Base of a motor-driven prosthetic thumb, 100 a year. Datum, mm: base hinge; z along the thumb, y backward, x across.

- Bracket: cheeks 15.2 apart; ø2.97 hinge pins reach in to x ±4.8.
- Screw axis y 5: ø8×3.5 thrust bearing, pushing tipward at z 14 with 450 N; M9×0.5 ring, z 7.6 to 10.3; ø3 shaft.
- Gearmotor: ø10×35 from z 15, flat towards -x, must not turn. Its lead leaves at (x,y) (3.3,-1.75) and must miss the nut.
- Nut: 6.4 wide, travels z -5.8 to 5.1, guided by ribs ø2.94 at x ±4.7, y 4.7.
- Wishbone: 9.2 wide, 8 between centres, ties the nut at y 9.4 to a ø2.5 pin across the bracket at y 13, z -2.1. As the thumb bends 60°, that pin circles the hinge to y 4.7, z -12.3 and must miss the base.
- Link: 2 thick, from the nut along x 0, y -1.3, past the motor.
- Outer tube: bore ø14.4, axis y 3, slides on from the tip to z 19; M2.5 screws both sides at z 22.2, 15° palmward.

A rubber sleeve keeps dust out.

Hinge, screw and motor must line up, so one piece of 7075 is bored and milled from both ends.

Two arms, 2.8 mm thick and 9.4 mm apart, carry bushed hinge bores. Half-round ways in their inner faces guide the nut's ribs. A 1 mm bulkhead stands between bearing and motor: 450 N / (π × 8 × 1) = 18 MPa in shear. That keeps the thrust off the gearhead and the thumb short.

Beyond z 19 the body becomes two prongs, 21 mm long, which cradle the motor. At 14.36 mm across, they are also the spigot for the tube, with 0.04 mm of play, and they hold its screw threads. An M2.5 set screw bears on the motor's flat.

On the palm side a 2.5 mm channel passes the link. A second one leads the wires sideways over an arm, clear of the nut.

The part in CadQuery (millimetres):

```python
"""Thumb root."""

import math
import cadquery as cq

BUSH_D = 4
LEAD_IN = 0.6
SHAFT_D = 3
RING_PITCH = 0.5
SET_SCREW_D = 2.5
BARREL_Y = 3
BARREL_D = 17
BARREL_BORE = 14.4
BARREL_START = 19
THUMB_SCREW_Y = 5
THUMB_BEARING_D = 8
THUMB_MOTOR_D, THUMB_GEARHEAD_L, THUMB_CAN_L, THUMB_ENCODER_L = 10, 16, 16, 3
THUMB_MOTOR_Z, BULKHEAD_T = 15, 1  # the root's bulkhead lies between the bearing and the gearhead
THUMB_RING_D = 9
THUMB_TAP_END = 11.6
THUMB_DRILL_END = 12.6
THUMB_MOTOR_L, THUMB_SEAT = THUMB_GEARHEAD_L + THUMB_CAN_L + THUMB_ENCODER_L, THUMB_MOTOR_Z - BULKHEAD_T
ARM_GAP = 9.4
ARM_W = 15
ARM_R = 3.5
ARM_BACK = 7.5
ARM_START = -8.7
ARM_END = 7.5
ROOT_FRONT, PRONG_BACK, PRONG_END, SPIGOT_PLAY = -3, 8, 40, 0.04  # two prongs cradle the motor and carry the tube
WAY_D = 3
WAY_Y = 4.7
WAY_END = 6.7
WAY_RUN_OUT = 0.4
WISH_R = 13.2
WISH_ANGLE = -99
WISH_L = 8
WISH_Y = 9.4
TIP_LINK_Y = -1.3
TUBE_SCREW_D = 2.5
TUBE_SCREW_Z = 22.2
TUBE_SCREW_DIP = 15
MOTOR_SCREW_Z = THUMB_MOTOR_Z + 2
CHANNEL_W, CHANNEL_FLOOR, CHANNEL_DEEP = 2.5, -0.1, 0.5  # way of the tip link; it opens into the motor's seat
LEAD_X = 3.3
LEAD_FLOOR = -0.6
LEAD_OUT = 6.4
LEAD_BENDS = (18, 12.5)
sin, cos = (lambda a: math.sin(math.radians(a))), (lambda a: math.cos(math.radians(a)))


def polar(r, angle):
    """(y, z) at an angle from a digit's axis toward the palm."""
    return -r * sin(angle), r * cos(angle)


def trunnion_z(flex):
    y, z = polar(WISH_R, WISH_ANGLE - flex)
    return z + math.sqrt(WISH_L**2 - (y - WISH_Y) ** 2)


def outline(plane, lobes):
    """A wire bounded, anticlockwise, by tangents from lobe to lobe: (u, v) is a corner, (u, v, r) a circle, hollow if r < 0."""
    lobes, runs = [(*c, 0)[:3] for c in lobes], []
    for (u, v, r), (p, q, s) in zip(lobes, lobes[1:] + lobes[:1]):
        t = math.atan2(q - v, p - u) - math.asin((s - r) / math.hypot(p - u, q - v))
        runs.append(((u + r * math.sin(t), v - r * math.cos(t)), (p + s * math.sin(t), q - s * math.cos(t)), t))
    wire = plane.moveTo(*runs[-1][1])
    for (u, v, r), before, after in zip(lobes, runs[-1:] + runs, runs):
        if r:
            t = before[2] + math.copysign((math.copysign(1, r) * (after[2] - before[2])) % math.tau, r) / 2
            wire = wire.threePointArc((u + r * math.sin(t), v - r * math.cos(t)), after[0])
        wire = wire.lineTo(*after[1])
    return wire.close()


def at_y(y):
    """The (x, z) plane at y; it faces the palm side."""
    return cq.Workplane("XZ", origin=(0, y, 0))


TUBE_SCREWS = (-TUBE_SCREW_DIP, 180 + TUBE_SCREW_DIP)  # from the tube's axis outward
LEAD_WAY = [(LEAD_X, PRONG_END + 1), (LEAD_X, LEAD_BENDS[0]), (LEAD_OUT, LEAD_BENDS[1]), (LEAD_OUT, ARM_END - 1.5)]

notch = trunnion_z(0) + 0.2  # the tip link's pin is pressed in through it
side = [
    (0, 0, ARM_R),
    (3.5, ARM_START + 1.5, 1.5),
    (ARM_BACK - 2.5, ARM_START + 2.5, 2.5),
    (ARM_BACK, ARM_END),
    (12, ARM_END),
    (12, BARREL_START),
    (PRONG_BACK, BARREL_START),
    (PRONG_BACK, PRONG_END),
    (ROOT_FRONT, PRONG_END),
    (ROOT_FRONT, ARM_END),
    (TIP_LINK_Y, ARM_END - 1.6, -1.6),
    (TIP_LINK_Y, notch, -1.6),
]

# barrel, spigot and arms, trimmed to the side view
arms = cq.Workplane("XY", origin=(0, 0, ARM_START))
part = (
    cq.Workplane("XY", origin=(0, BARREL_Y, ARM_END))
    .circle(BARREL_D / 2)
    .extrude(BARREL_START - ARM_END)
    .faces(">Z")
    .workplane()
    .circle((BARREL_BORE - SPIGOT_PLAY) / 2)
    .extrude(PRONG_END - BARREL_START)
    .union(arms.box(ARM_W, 30, ARM_END - ARM_START, centered=(True, True, False)))
    .intersect(outline(cq.Workplane("YZ"), side).extrude(ARM_W / 2, both=True))
    .cut(arms.box(ARM_GAP, 30, ARM_END - ARM_START, centered=(True, True, False)))
)

# ways of the tip link and the leads
for floor, start in ((CHANNEL_FLOOR, ARM_END), (CHANNEL_DEEP, THUMB_MOTOR_Z)):
    part = part.cut(outline(at_y(floor), [(0, z, CHANNEL_W / 2) for z in (start, PRONG_END)]).extrude(5))
for ends in zip(LEAD_WAY, LEAD_WAY[1:]):
    part = part.cut(outline(at_y(LEAD_FLOOR), [(*end, CHANNEL_W / 2) for end in ends]).extrude(5))

# seats of the motor, the ring and the bearing
part = part.cut(
    cq.Workplane("XY", origin=(0, THUMB_SCREW_Y, THUMB_MOTOR_Z)).circle(THUMB_MOTOR_D / 2).extrude(THUMB_MOTOR_L)
)
for d, end in (
    (THUMB_RING_D, THUMB_TAP_END),
    (THUMB_RING_D - RING_PITCH, THUMB_DRILL_END),
    (THUMB_BEARING_D, THUMB_SEAT),
    (SHAFT_D + 0.2, THUMB_MOTOR_Z),
):
    part = part.cut(cq.Workplane("XY", origin=(0, THUMB_SCREW_Y, ARM_END)).circle(d / 2).extrude(end - ARM_END))

# ways in the arms' inner faces
ways = cq.Workplane("XY", origin=(0, WAY_Y, WAY_END)).pushPoints([(ARM_GAP / 2, 0), (-ARM_GAP / 2, 0)])
part = part.cut(ways.circle(WAY_D / 2).extrude(-20))
part = part.cut(ways.circle((WAY_D - 0.2) / 2).extrude(WAY_RUN_OUT))

# bush seat, with a lead-in on either side
for plane, x in (("YZ", ARM_W / 2), ("ZY", -ARM_W / 2)):
    part = part.copyWorkplane(cq.Workplane(plane, origin=(x, 0, 0))).cskHole(BUSH_D, BUSH_D + LEAD_IN, 90)

# screws of the motor and the tube
part = part.cut(
    cq.Workplane("YZ", origin=(0, THUMB_SCREW_Y, MOTOR_SCREW_Z)).circle(SET_SCREW_D / 2).extrude(-10)
)
for angle in TUBE_SCREWS:
    plane = cq.Plane(origin=(0, BARREL_Y, TUBE_SCREW_Z), xDir=(0, 0, 1), normal=(cos(angle), sin(angle), 0))
    part = part.cut(cq.Workplane(plane).circle(TUBE_SCREW_D / 2).extrude(10))

result = part
```
